Each eyebrow of a robot turns on a 3 mm steel shaft, held in the air by a single 5 mm steel rod that arrives from the side, square to the shaft. Measured back from the brow's rear face, the rod's axis lies at 19 mm and its end stops 3.5 mm from the shaft's axis, while a crank begins at 64 mm, with a spacer cut to fill what the support leaves free. The brow weighs 5 g and reaches 45 mm from the shaft; a jammed link can pull the crank with 14 N, and 22 supports are needed a year for dry indoor running.

With one rod and one shaft crossing at right angles, the part becomes a sleeve with a socket on its side. PA12 runs dry on steel, and powder printing makes both directions in one piece.

The sleeve is 31.8 mm long, about half the way to the crank, because length keeps the brow steady. Its bore is reamed to 3.1 mm, so 0.1 mm of play tilts the shaft by 0.18°, or 0.14 mm at the brow's tip. An outside diameter of 6.5 mm leaves a 1.7 mm wall and keeps the support slim in a visible place.

The socket, 8 mm across, takes the rod 8.5 mm deep with 0.1 mm all round for adhesive. It ends 3.5 mm from the shaft's axis, which leaves nearly 2 mm between rod and bore.

CAD program (FreeCAD, mm):

```python
"""Brow bearing. The shaft's axis is the x axis and +x runs back, with the brow's rear face at x = -46; the socket opens toward -y."""

import FreeCAD as App
import Part
from FreeCAD import Vector

X = Vector(1, 0, 0)
Y = Vector(0, 1, 0)
NOSE_X = -27
NOSE_ROD = 5
BROW_SHAFT = 3
BROW_BEARING = (-45.8, -14)


def peg(d, at, way, length):
    return Part.makeCylinder(d / 2, length, Vector(*at), way)


bearing = peg(6.5, (BROW_BEARING[0], 0, 0), X, BROW_BEARING[1] - BROW_BEARING[0])
bearing = bearing.fuse(peg(8, (NOSE_X, 4, 0), -Y, 16)).removeSplitter()
bearing = bearing.cut(peg(NOSE_ROD + 0.2, (NOSE_X, -12, 0), Y, 8.5))
bearing = bearing.cut(peg(BROW_SHAFT + 0.1, (BROW_BEARING[0], 0, 0), X, BROW_BEARING[1] - BROW_BEARING[0]))

result = bearing.removeSplitter()
Part.show(result)
```
